Three flat steel ribs, 12.7 mm thick and 210 mm apart from middle to middle, make up a lifting fixture that hangs from the middle one. Spacers join each outer rib to the middle rib at two points, one at the top and one 255 mm away at the knee. All four spacers are the same; that makes 800 a year.

Each stands square between two rib faces, centred on a round boss of 38 mm, whose edge has a 0.5 mm chamfer and which must also hold the joint's weld. The ribs are hard plate and are welded with preheat.

If a load sits on one outer rib only, that rib carries up to 2.7 kN in an emergency stop. Assume that one spacer takes all of it, as a beam fixed at the middle rib. The fixture is powder-coated and baked afterwards. Every kilogram here comes off the payload.

The clear distance between the ribs is 210 − 12.7 = 197.3 mm, and that is the length, sawn square.

Bending governs: from the middle rib's face to the middle of the outer rib, 2.7 kN × 204 mm = 550 N m. A tube of 28.6 mm with a 6.35 mm wall has a section modulus of 2.07 cm³, so it sees 265 MPa. That calls for S355; S235 would yield. A solid bar of the same diameter would be only a tenth stronger and weigh almost half as much again.

Inside its chamfer the 38 mm boss is flat over 37 mm, so the tube leaves 4.2 mm all round: room for a 4 mm fillet weld. By itself that weld is too weak at the middle rib. Its throat of 2.8 mm has a section modulus of π × 14.3² × 2.8 mm³ = 1.8 cm³, so 550 N m puts about 300 MPa on it, and about 250 MPa is allowed with S355. As drawn, with square ends, the joint misses its load. Both ends must be bevelled through the wall, down to a land of 1 mm that keeps the length, and welded with full penetration, with the fillet on top; the joint is then as strong as the tube.

Welding closes both ends, and hot air would then blow through the last weld or lift the coating in the oven. A 3 mm hole at half length, where the bending is half its peak, lets it out.

The part in FreeCAD (millimetres):

```python
"""Cross tube."""

import FreeCAD as App
import Part
from FreeCAD import Vector

T13 = 12.7
RIB_PITCH = 210
RIB_T = T13
CROSS_D, CROSS_WALL = 28.575, 6.35
CROSS_L = RIB_PITCH - RIB_T

tube = Part.makeCylinder(CROSS_D / 2, CROSS_L)
bore = Part.makeCylinder(CROSS_D / 2 - CROSS_WALL, CROSS_L)
tube = tube.cut(bore)

vent = Part.makeCylinder(3 / 2, CROSS_D, Vector(0, 0, CROSS_L / 2), Vector(1, 0, 0))  # vent
tube = tube.cut(vent)

result = tube
Part.show(result)
```
